A steering servo needs an arm that turns its 1.18 N m into a pull on a link, with 2 mm holes for the link's pin at 12, 16 and 20 mm from the axis. It fits a shaft with the 25-tooth spline, 5.8 mm over the tips and 5.15 at the roots, with a 0.5 mm chamfer at its end, and is held by an M3 screw with a 7 mm spring washer; measured down from the shaft's end, the spline is free for 3.4 mm before the top of the servo's case. One goes with each servo, 10,000 a year, and it must push on by hand without play.

With the link in the outer hole the pull is 1,180 / 20 = 59 N. The arm is 2.4 mm thick and tapers from 9 mm at the hub to 5 at the tip, as the bending moment does. At the hub's edge it is 8.1 mm wide and sees 59 x 15.5 / 26 = 35 MPa, which PA6-GF30 bears with a good reserve. Moulding also forms the spline at no extra cost.

The socket is 3.2 mm deep, which keeps the hub 0.2 mm off the case. Between its lead-in and the shaft's chamfer about 2.2 mm of full spline is in contact. The teeth carry 1,180 / 2.74 = 430 N on 25 x 0.325 x 2.2 = 18 mm², or 24 MPa. I make the socket 0.02 mm tight a side, so the nylon gives a little and takes up the play.

The hub is 5.2 mm high and leaves 1.3 mm of wall round the spline tips. A 3.2 mm hole passes the screw, and the flat outer face takes the washer.

The model, in CadQuery:

```python
"""Single horn. Lies on its outer face, z = 0, with the spline socket upward; the shaft's end meets the socket's floor at z = 2."""

from math import cos, degrees, radians, sin
import cadquery as cq

EDGE = 0.2  # how far the socket's lead-in reaches beyond the spline tips
DRAFT = 1


def polar(radius, angle):
    return (radius * cos(radians(angle)), radius * sin(radians(angle)))


SPLINE_TEETH, SPLINE_D, SPLINE_ROOT, SPLINE_LAND = 25, 5.8, 5.15, 0.1  # 25T servo spline
HORN_HUB_D, HORN_H, HORN_T, HORN_SOCKET, HORN_TIP_D = 9, 5.2, 2.4, 3.2, 5
HORN_HOLE = 2
HORN_SCREW_HOLE = 3.2
HORN_GRIP = 0.02  # the socket pushes onto the 25T spline, so much tight a side
SINGLE_HOLES = (12, 16, 20)


def serrations(grip=0):
    """Corners of the spline's section, with a tooth on +x."""
    step, tip, root = 360 / SPLINE_TEETH, SPLINE_D / 2 - grip, SPLINE_ROOT / 2 - grip
    top, foot = degrees(SPLINE_LAND / 2 / tip), step / 2
    return [polar(r, k * step + a) for k in range(SPLINE_TEETH) for r, a in ((tip, -top), (tip, top), (root, foot))]


reach = SINGLE_HOLES[-1]
lean = (HORN_HUB_D - HORN_TIP_D) / 2 / reach


def edge(x, d, up):
    """Point where the arm's straight side touches the circle of diameter d at x."""
    return (x + d / 2 * lean, up * d / 2 * (1 - lean**2) ** 0.5)


arm = (
    cq.Workplane("XY")
    .moveTo(*edge(reach, HORN_TIP_D, 1))
    .lineTo(*edge(0, HORN_HUB_D, 1))
    .threePointArc((-HORN_HUB_D / 2, 0), edge(0, HORN_HUB_D, -1))
    .lineTo(*edge(reach, HORN_TIP_D, -1))
    .threePointArc((reach + HORN_TIP_D / 2, 0), edge(reach, HORN_TIP_D, 1))
    .close()
    .extrude(HORN_T)
)
hub = (
    cq.Workplane("XY", origin=(0, 0, HORN_T))
    .circle((HORN_HUB_D - 0.6) / 2)
    .extrude(HORN_H - HORN_T, taper=DRAFT)
)

socket = (
    cq.Workplane("XY", origin=(0, 0, HORN_H))
    .polyline(serrations(HORN_GRIP))
    .close()
    .extrude(-HORN_SOCKET)
)

# 45 degree lead-in of the socket
mouth_r = SPLINE_D / 2 - HORN_GRIP + EDGE
throat_r = SPLINE_ROOT / 2 - HORN_GRIP - 0.05
funnel = cq.Workplane(
    obj=cq.Solid.makeCone(
        mouth_r, throat_r, mouth_r - throat_r, pnt=cq.Vector(0, 0, HORN_H), dir=cq.Vector(0, 0, -1)
    )
)

screw_hole = cq.Workplane("XY").circle(HORN_SCREW_HOLE / 2).extrude(HORN_H)
holes = (
    cq.Workplane("XY")
    .pushPoints([(x, 0) for x in SINGLE_HOLES])
    .circle(HORN_HOLE / 2)
    .extrude(HORN_H)
)

result = arm.union(hub).cut(socket).cut(funnel).cut(screw_hole).cut(holes)
```
